- Cross member of the welded ladders that form a gantry's columns and bridge. It keeps two stiles parallel and makes them work as one frame.
- Stiles: aluminium channels with webs 90 mm wide and 4 mm thick. The webs' outer faces are 450 mm apart, and the webs can be holed to suit.
- Spacing along the ladder: 333 mm.
- Worst load: 300 N of shear in the ladder's plane, at a column's foot.
- Both ends must be weldable from outside, as the channels' flanges hide the inside.
- Forty a year, indoors, painted after welding.

A ladder without diagonals carries shear by bending its rungs. Each rung's end sees 300 N × 333 mm / 2 = 50 Nm. A 33.7 × 2 mm tube has a section modulus of 1,490 mm³, so the stress is 34 MPa. That leaves room for the strength that 6061-T6 loses beside a weld.

A round tube needs only a round hole in the web, and no turning to line it up. At 33.7 mm it leaves 28 mm of web on either side. The tube is 450 mm long, so it passes through both webs and ends flush with their outer faces, where the welder can reach all round it.

The same alloy as the stiles welds without trouble. Each piece is one plain saw cut at either end, with no drilling.

CAD program (build123d, mm):

```python
"""Rung."""

import math
from functools import cache
from build123d import *

X = Vector(1, 0, 0)
Z = Vector(0, 0, 1)
LADDER_W = 450
RUNG_D = 33.7
RUNG_T = 2
HALF = LADDER_W / 2


def ring(d, bore):
    with BuildSketch(mode=Mode.PRIVATE) as s:
        Circle(d / 2)
        Circle(bore / 2, mode=Mode.SUBTRACT)
    return s.sketch


def sawn(section, start, end, mitres=(0, 0)):
    """A length of stock along z; a mitre leans its cut by that angle towards x."""
    spare = 100 * any(mitres)
    extrude(Pos(0, 0, start - spare) * section, amount=end - start + 2 * spare, dir=Z)
    for z, mitre, keep in zip((start, end), mitres, (Keep.TOP, Keep.BOTTOM)):
        if spare:
            split(bisect_by=Plane((0, 0, z), z_dir=Z - X * math.tan(math.radians(mitre))), keep=keep)


@cache
def make_rung():
    with BuildPart() as p:
        sawn(ring(RUNG_D, RUNG_D - 2 * RUNG_T), -HALF, HALF)
    return p.part


result = make_rung()
```
